The side brush of a robot vacuum is driven by a small greased gear case. This part closes the case on the floor side and guides the brush's shaft. Datum: shaft axis, x toward the motor, z down from the case's upper face; mm.

- Case rim at z 12.8: round-ended, centres (0, 0) and (39, 0), outer radius 13.5, inner 11.9
- 2.2 mm screws at (35, −15.4) and (−15.4, 0)
- Nylon shaft: journal Ø7.4 from z 12.0 downward, tapering slightly; above it a gear whose face ends at z 12.0
- Gear pins Ø2 at (26, 0) and (13, 0), ending at z 13.6; their gears end at z 8.6 and 11.8
- 200 rpm; at a stall, 0.1 N m on the shaft's gear of 10 mm pitch radius
- Brush on the shaft's lower end, its stiff arms reaching 28 mm out at z 35; the shaft's upper end runs in the case, at about z 5
- Hair and dust outside
- 300,000 needed yearly

At a stall the last gear pushes sideways with 0.1 N m / 10 mm = 10 N, and this cover takes much of it. A brush arm caught at its stiff end adds 0.1 N m / 28 mm = 3.6 N at z 35; with the shaft's upper bearing at z 5 and this bush at z 15, that presses here with 3.6 N × 30 / 10 = 11 N. Spread over a bush 7.4 mm wide and 5 mm long, even both forces in full, 21 N, are below 0.6 MPa. A separate bearing is not needed if the cover itself is a good bearing material, so I mould all of it in acetal, which runs well on nylon.

The bush is a collar 10.6 mm across, standing out on both sides of the 1.6 mm plate. Its 7.55 mm bore leaves 0.1 to 0.2 mm of play on the tapering journal. Its inner end stops 0.15 mm short of the gear.

Two bosses hold the far ends of the gear pins in tight 1.97 mm holes and keep the gears from sliding down. The holes are blind, so no grease leaves there. A lip 0.7 mm deep fits inside the case's rim.

CAD program (CadQuery, mm):

```python
"""Brush case cover."""

import math
import cadquery as cq

THIN = 1.6
DRAFT = 0.6  # degrees
SMALL_CLEAR = 2.5
SMALL_BOSS = 5.4
MODULE = 0.5
PINION_TEETH, BRUSH_TEETH = 12, 40
FIRST_GEAR, GEAR_STEP, GEAR_FACE = 2.4, 3.2, 2.6  # each stage lies one step further along z than the one before
CASE_R, LUG_V, PIN_START = 13.6, 15.4, 0.6
BRUSH_PITCH = MODULE * (PINION_TEETH + BRUSH_TEETH) / 2
BRUSH_UNIT = dict(motor=3 * BRUSH_PITCH, gears=[(2 * BRUSH_PITCH, 0, 0), (BRUSH_PITCH, 0, 1)], top=12.8, pin=13, lugs=[(35, -LUG_V), (-LUG_V, 0)])


def lean(height):
    """What the draft takes off a side over that height."""
    return height * math.tan(math.radians(DRAFT))


def stage_z(stage):
    return FIRST_GEAR + GEAR_STEP * stage


def case_plan(unit, z, grow=0):
    width = 2 * (CASE_R + grow)
    return (
        cq.Workplane("XY", origin=(unit["motor"] / 2, 0, z))
        .slot2D(unit["motor"] + width, width)
    )


def boss(d, spot, z0, z1):
    """A round boss from z0 to z1; it narrows by the draft toward z1."""
    plane = cq.Plane((spot[0], spot[1], z0), (1, 0, 0), (0, 0, 1 if z1 > z0 else -1))
    return cq.Workplane(plane).circle(d / 2).extrude(abs(z1 - z0), taper=DRAFT)


def gear_cover(unit, pin_hole=1.97):
    top = unit["top"]
    plate = case_plan(unit, top, -lean(top)).extrude(THIN)
    lugs = cq.Workplane("XY", origin=(0, 0, top)).pushPoints(unit["lugs"])
    cover = plate.union(lugs.circle(SMALL_BOSS / 2).extrude(THIN))

    # the lip that keeps the grease in
    lip = case_plan(unit, top - 0.7, -1.8).extrude(0.7)
    lip = lip.cut(case_plan(unit, top - 0.7, -2.8).extrude(0.7))
    cover = cover.union(lip)

    for u, v, stage in unit["gears"]:
        reach = GEAR_STEP + GEAR_FACE + 0.4
        cover = cover.union(boss(4.6, (u, v), top, stage_z(stage) + reach + 0.15))
        pin = cq.Workplane("XY").center(u, v).circle(pin_hole / 2)
        cover = cover.cut(pin.extrude(PIN_START + unit["pin"] + 0.05))

    screws = cq.Workplane("XY", origin=(0, 0, top)).pushPoints(unit["lugs"])
    return cover.cut(screws.circle(SMALL_CLEAR / 2).extrude(THIN))


top = BRUSH_UNIT["top"]
result = (
    gear_cover(BRUSH_UNIT)
    .union(boss(10.6, (0, 0), top, stage_z(2) + GEAR_STEP + 0.15))
    .union(boss(10.6, (0, 0), top + THIN, top + 4.4))
    .cut(cq.Workplane("XY").circle(7.55 / 2).extrude(top + 5))
)
```
